A robot's wheel arm swings through 33° on two bearings, and this pin is the outer one, with up to 25 N across it. From the outer face of the plastic frame wall inward there is a 2.97 mm hole through 5.4 mm of wall, a gap of 0.5 mm, then the arm's lid, 4.6 mm thick with a 3.2 mm hole, and at 12.8 mm the end of a turning motor shaft. The pin must stay put in the wall for life, yet come out from outside when the arm is changed; the line uses 100,000 a year.

The pin is held in the wall and turns in the lid, so it needs grip on one half and a smooth surface on the other.

The load acts about 2.4 mm from the wall: 25 N × 2.4 mm = 60 N mm, which gives 23 MPa in a 3 mm shank. Mild steel is ample. At this number cold heading forms head and shank from wire with hardly any waste.

The knurl runs from 0.6 to 5 mm under the head, so it ends inside the wall and never touches the lid. The shank is 10 mm long. It fills about 4 mm of the lid's hole and stays nearly 3 mm clear of the motor shaft. The head, 5.4 mm across and 1 mm high, stops the pin on the wall and gives pliers a hold. The end is chamfered to find the hole.

The model, in build123d:

```python
"""Pivot pin. The outer pivot of a wheel arm; it is drawn by its head to change the module."""

from math import hypot
from build123d import *

PIVOT_D = 3


def chain(*points):
    """A closed outline: a point leads on in a line, a list [through, to] in an arc."""
    edges, at = [], points[0]
    for p in (*points[1:], points[0]):
        to = p[1] if isinstance(p, list) else p
        if hypot(to[0] - at[0], to[1] - at[1]) > 1e-6:
            edges.append(Edge.make_three_point_arc(at, *p) if isinstance(p, list) else Edge.make_line(at, to))
        at = to
    return Face(Wire(edges))


def turned(*profile):
    """A revolve about Z of an outline in (radius, height)."""
    return Solid.revolve(Plane.XZ * chain(*profile), 360, Axis.Z)


def join(*solids):
    add(list(solids))


PIVOT_PIN = (PIVOT_D, 10, 5.4, 1, (-5, -0.6))  # shank, length, head, its height, the knurl's ends under the head


def pin_profile(d, long, head, high, _):
    return [(0, -long), (d / 2 - 0.3, -long), (d / 2, -long + 0.4), (d / 2, 0), (head / 2, 0), (head / 2, high - 0.3), (head / 2 - 0.3, high), (0, high)]


with BuildPart() as pin:
    join(turned(*pin_profile(*PIVOT_PIN)))

result = pin.part
```
